We need the shelf that carries a screen's upright tube in front of a machine post. The tube stands in a bought clamp with a round flange, 70 mm across, whose four M4 x 16 screws come down on a 38 mm square and pass through 10 mm of flange. A cable conduit rises through the middle, in a bush made for a 32 mm hole. Take the tube's axis as datum: a steel foot plate stands 85 mm behind it, reaching from 13 mm left to 47 mm right. A steel gusset, 64 mm long and 5 mm thick, runs forward from the foot under the shelf, from 17 to 22 mm right of the axis. The load is 300 N down the tube. Thirty a year, indoors.

A flat plate is enough, because the gusset takes most of the bending. I laser-cut it from 5 mm S235, which welds to foot and gusset.

It is 70 mm wide, the same as the clamp's flange, and reaches from 35 mm in front of the axis back to the foot plate, 120 mm in all. The 32 mm hole takes the conduit's bush. The four M4 holes are tapped in the plate itself. Five millimetres gives seven turns, so no nuts are needed underneath, where the conduit is in the way.

The gusset ends 21 mm behind the axis. If the screws' square lay parallel to the plate's sides, that end would touch the edge of the rear right screw hole: a weld round it would run into the thread, and the screw's tip, which stands 1 mm out below, would have no clearance. So I turn the square by 45 degrees, and the clamp is bolted on turned with it; its flange and the tube are round, so it holds as well that way. The holes lie 26.9 mm in front of, behind and to each side of the axis, and the nearest is 15 mm clear of the gusset. At the gusset's end, 300 N gives 6.3 N m on the plate's full width, or about 22 MPa. Without a gusset the weld at the foot, 48 mm long, would see 127 MPa. The free corners are rounded to 4 mm; the fourth, which meets the foot, stays square.

The model, in OpenSCAD:

```openscad
// Shelf.

$fn = 96;

eps = 0.01;

BASE_D = 700;
SCREEN_AT = [-512, -510, 1306];
SWIVEL_Y = 70;
SWIVEL_HOLES = 38;
CONDUIT_HOLE = 32;
SHELF_AT = [SCREEN_AT.x, SCREEN_AT.y + SWIVEL_Y, 1186];
SHELF_T = 5;
SHELF_W = 70;
SHELF_FOOT = [60, 5, 64];
SHELF_SCREW = 4;
CORNER_R = 4;

a = SHELF_W / 2;
reach = -BASE_D / 2 - SHELF_FOOT[1] - SHELF_AT.y;

// A hole down from the top face, through the shelf.
module hole(d) {
    translate([0, 0, -SHELF_T - eps])
        cylinder(d = d, h = SHELF_T + 2 * eps);
}

// Three rounded corners; the one at +x, +y stays sharp.
module outline() {
    hull() {
        for (p = [[-a + CORNER_R, -a + CORNER_R],
                  [a - CORNER_R, -a + CORNER_R],
                  [-a + CORNER_R, reach - CORNER_R]])
            translate(p) circle(r = CORNER_R);
        translate([a - CORNER_R, reach - CORNER_R]) square(CORNER_R);
    }
}

module shelf() {
    difference() {
        translate([0, 0, -SHELF_T])
            linear_extrude(height = SHELF_T) outline();
        hole(CONDUIT_HOLE);
        rotate([0, 0, 45])  // the clamp stands turned, so that its screws clear the gusset
            for (x = [-1, 1], y = [-1, 1])
                translate([x * SWIVEL_HOLES / 2, y * SWIVEL_HOLES / 2, 0])
                    hole(SHELF_SCREW);
    }
}

shelf();
```
